- Carries a gear hob between a spindle and an outer bearing.
- Datum: the gauge line of the spindle's taper, distances toward the hob.
- Spindle: ISO 7388-1 taper size 40 (7:24, 44.45 mm), two drive keys 15.9 mm wide, pull stud with M16 thread.
- Hob: bore 32 mm, 200 mm long, middle at 125 mm, key 8 x 7 x 160 mm. It is tightened by an M30 x 1.5 nut, 12 mm long, over a 12 mm spacer.
- Outer bearing: needle rollers without an inner ring, on 25 mm, from 270 to 300 mm. A lip seal runs on 25 mm from 260 to 267 mm. The bearing slides off endwise.
- Loads: 4 kN across, up to 90 mm either side of the hob's middle; 120 N m, peak 180 N m; 4,500 rpm.
- 60 a year, used among dry chips.

Needles run directly on this shaft, so its journal must be hard, while the shaft bends at every turn and wants a tough core. Case-hardened 16MnCr5 gives both. The arbor is turned from both ends, milled, hardened, then ground on taper, hob seat, flange face and journal. In a sharp corner between hob seat and flange, a wheel leaves a radius that can hold the hob off its face. So that corner has an undercut 2.5 mm wide, 0.3 mm deep into the seat and 0.2 mm into the flange face, with a radius of 0.8 mm. Without centres, the 371 mm long shaft couldn't be held true for the wheel. So the free end has a 4 mm centre hole with a 60° countersink, 8.5 mm across, and the mouth of the 17 mm pilot a 60° chamfer, 18 mm across.

Taken as a beam of 285 mm between taper and needles, it sees at most 4,000 × 285 / 4 = 285 N m. On 32 mm that is 89 MPa, before the 4 mm deep keyway. On the 31.4 mm left in the undercut, even this full moment would give 94 MPa, before the effect of the notch.

Diameters fall toward the free end, 32, 30 and 25 mm, so hob, spacer, nut and bearing slide on in turn. A 27.6 mm relief lets the thread run out before the hob seat. The flange, 63.55 mm across, gives the hob a square face. Two slots, 16.1 mm wide, take the drive keys. The small end of the taper is tapped M16, with a 17 mm pilot for the pull stud.

CAD program (CadQuery, mm):

```python
"""Hob arbor. Its shank is an SK40 of ISO 7388-1.

The origin is the hob's middle, with z toward the taper: the gauge line lies at z = 125.
"""

import cadquery as cq

HOB_LONG = 200
HOB_BORE = 32
HOB_KEY, KEY_SEAT = (8, 7, 160), 4  # wide, high, long; its depth in the arbor
NOSE = 125
TAPER_40 = (44.45, 68.4)  # steep taper 7:24, size 40: gauge diameter, length
TAPER_END = NOSE + TAPER_40[1]
ARBOR_FLANGE = (63.55, NOSE - 3.2)
ARBOR_SLOTS = (22.8, 25)  # floors of the drive slots
NEEDLE_BEARING = (25, 37, 30)
ARBOR_END = -178
CHAMFER = 1
UNDERCUT = (2.5, 0.3, 0.2, 0.8)  # beside the flange: wide, deep into the seat, deep into the flange face, radius
CENTRE_HOLE = (4, 8)  # in the free end: diameter, depth
CENTRE_MOUTHS = (8.5, 18)  # 60 degree centres, across: at the free end, at the pilot

half, (flange, back) = HOB_LONG / 2, ARBOR_FLANGE
journal = (NEEDLE_BEARING[0] - 0.03) / 2
seat = HOB_BORE / 2
rim = flange / 2
gauge = TAPER_40[0] / 2
tip = (TAPER_40[0] - TAPER_40[1] * 7 / 24) / 2

arbor = (
    cq.Workplane("XZ")
    .polyline([
        (0, ARBOR_END),
        (journal - CHAMFER, ARBOR_END),
        (journal, ARBOR_END + CHAMFER),
        (journal, -half - 30),
        (15 - CHAMFER, -half - 30),
        (15, -half - 30 + CHAMFER),
        (15, -half - 9),
        (13.8, -half - 9),
        (13.8, -half - 6),
        (seat - CHAMFER, -half - 6),
        (seat, -half - 6 + CHAMFER),
        (seat, half),
        (rim - CHAMFER, half),
        (rim, half + CHAMFER),
        (rim, back - CHAMFER),
        (rim - CHAMFER, back),
        (gauge, back),
        (gauge, NOSE),
        (tip, TAPER_END),
        (0, TAPER_END),
    ])
    .close()
    .revolve(360, (0, 0, 0), (0, 1, 0))
)

# Undercut for the grinding wheel; its slopes run on past the seat and the flange face
wide, deep, into, r = UNDERCUT
low, end = seat - deep, half + into
undercut = (
    cq.Workplane("XZ")
    .moveTo(seat + deep, half - wide - 1.1)
    .lineTo(seat + 3.5, half - into)
    .lineTo(low + r, end)
    .threePointArc((low + 0.293 * r, end - 0.293 * r), (low, end - r))
    .lineTo(low, half - wide + 1.1)
    .close()
    .revolve(360, (0, 0, 0), (0, 1, 0))
)
arbor = arbor.cut(undercut)

# Bore in the end of the taper
arbor = arbor.cut(
    cq.Workplane("XY", origin=(0, 0, TAPER_END - 34)).circle(16 / 2).extrude(34)
).cut(
    cq.Workplane("XY", origin=(0, 0, TAPER_END - 8.2)).circle(17 / 2).extrude(8.2)
)

# Centres to grind on
arbor = arbor.cut(
    cq.Workplane("XY", origin=(0, 0, ARBOR_END)).circle(CENTRE_HOLE[0] / 2).extrude(CENTRE_HOLE[1])
)
for across, z, way in zip(CENTRE_MOUTHS, (ARBOR_END, TAPER_END), (1, -1)):
    arbor = arbor.cut(
        cq.Solid.makeCone(across / 2, 0, across / 2 * 3 ** 0.5, cq.Vector(0, 0, z), cq.Vector(0, 0, way))
    )

# Drive slots
for s, floor in zip((-1, 1), ARBOR_SLOTS):
    arbor = arbor.cut(
        cq.Workplane("XY", origin=(s * (floor + flange) / 2, 0, half))
        .rect(flange - floor, 2 * 8.05)
        .extrude(back - half)
    )

# Keyway
wide, high, long = HOB_KEY
key_place = cq.Plane(origin=(0, HOB_BORE / 2 - KEY_SEAT, 0), xDir=(0, 0, 1), normal=(0, 1, 0))
hob_key = cq.Workplane(key_place).slot2D(long, wide).extrude(high)
arbor = arbor.cut(hob_key)

result = arbor
```
